- Carries one row of eight magnets in a servo motor and closes their magnetic circuit; each motor has two rows, end to end. 20,000 a year.
- The rows must stand 7.5 degrees apart, to smooth the torque. One tool for both is wanted.
- Datum: the plane where the two rows meet, on the shaft's axis.
- Magnets: 11 mm wide, 3.45 mm thick at the middle, 12.7 mm long, bonded with 0.05 mm of glue. Their crowns must lie on a 36 mm circle.
- Shaft: 20 mm, with a 4 mm key that stands 1.5 mm out and runs under both rows. A 23 mm collar stops the first row's outer end at 15.75 mm.
- Torque: 1.8 Nm peak each, 5000 rpm.
- The rotor is balanced in two planes by removing material, without touching magnets.
- Stator bore: 37.6 mm.

Two pieces from one tool can still give 7.5 degrees: the pockets stand 3.75 degrees off the keyway, and the second core is turned end for end. Pressing and sintering forms pockets and keyway in one stroke; milling eight pockets in 20,000 cores would cost far more.

Pocket floors lie 14.5 mm from the axis. With 0.05 mm of glue and 3.45 mm of magnet that makes the 36 mm circle. Pockets are 11.1 mm wide between ribs that end at 32.6 mm diameter, below the crowns.

The magnet part is 12.75 mm long. A rim, 34 mm across and 3 mm thick, closes the outer end: the magnets stop against it, and balancing takes metal from it. The bore is ground to 20 mm after sintering, since the pressed size isn't true enough. Its keyway is 1.8 mm deep, which clears the key by 0.3 mm.

The part in build123d (millimetres):

```python
"""Rotor core.

z = 0 is the rim's inner face, where the magnets stop; the brief's datum, where the two rows meet, is at z = 12.75.
"""

from math import lcm
from build123d import *

TEETH = 12
SHEETS = 51
SHEET_T = 0.5
STACK_L = SHEETS * SHEET_T
POLES = 8
MAGNET_T = 3.45
MAGNET_W = 11
BOND = 0.05
SKEW = 180 / lcm(TEETH, POLES)
CORE_FLATS, CORE_RIB_D, CORE_BORE, CORE_RIM_D, CORE_RIM_T, CORE_L = 29, 32.6, 20, 34, 3, STACK_L / 2
ROTOR_KEY = (4, 25)
HUB_KEYWAY = 1.8
ON_FLOOR = (Align.CENTER, Align.CENTER, Align.MIN)


def facing_front(z):
    return Location((0, 0, z), (180, 0, 0))


def pole_places():
    """The poles stand half the skew from the keyway: two like cores, back to back on one key, give the whole of it."""
    return PolarLocations(0, POLES, SKEW / 2)


def core_outline():
    """A pocket between two ribs places each magnet."""
    with BuildSketch() as pockets:
        Circle(CORE_RIB_D / 2)
        with pole_places(), Locations((CORE_FLATS / 2, 0)):
            Rectangle(MAGNET_T, MAGNET_W + 2 * BOND, align=(Align.MIN, Align.CENTER), mode=Mode.SUBTRACT)
    return pockets.sketch


def core_bore(stock=0.0):
    with BuildSketch() as bore:
        Circle(CORE_BORE / 2 - stock)
        RectangleRounded(CORE_BORE / 2 + HUB_KEYWAY, ROTOR_KEY[0] + 0.04, 0.2, align=(Align.MIN, Align.CENTER))
    return bore.sketch


stock = 0.0

# the magnets stop against the rim; the two cores' rims are the rotor's two balancing planes
r = CORE_BORE / 2
with BuildPart() as core:
    extrude(core_outline(), amount=CORE_L)
    with Locations(facing_front(0)):
        Cylinder(CORE_RIM_D / 2, CORE_RIM_T, align=ON_FLOOR)
    extrude(core_bore(stock), amount=STACK_L, both=True, mode=Mode.SUBTRACT)
    with Locations((0, 0, -CORE_RIM_T), facing_front(CORE_L)):
        Cone(r + 0.4, r, 0.4, align=ON_FLOOR, mode=Mode.SUBTRACT)

result = core.part
```
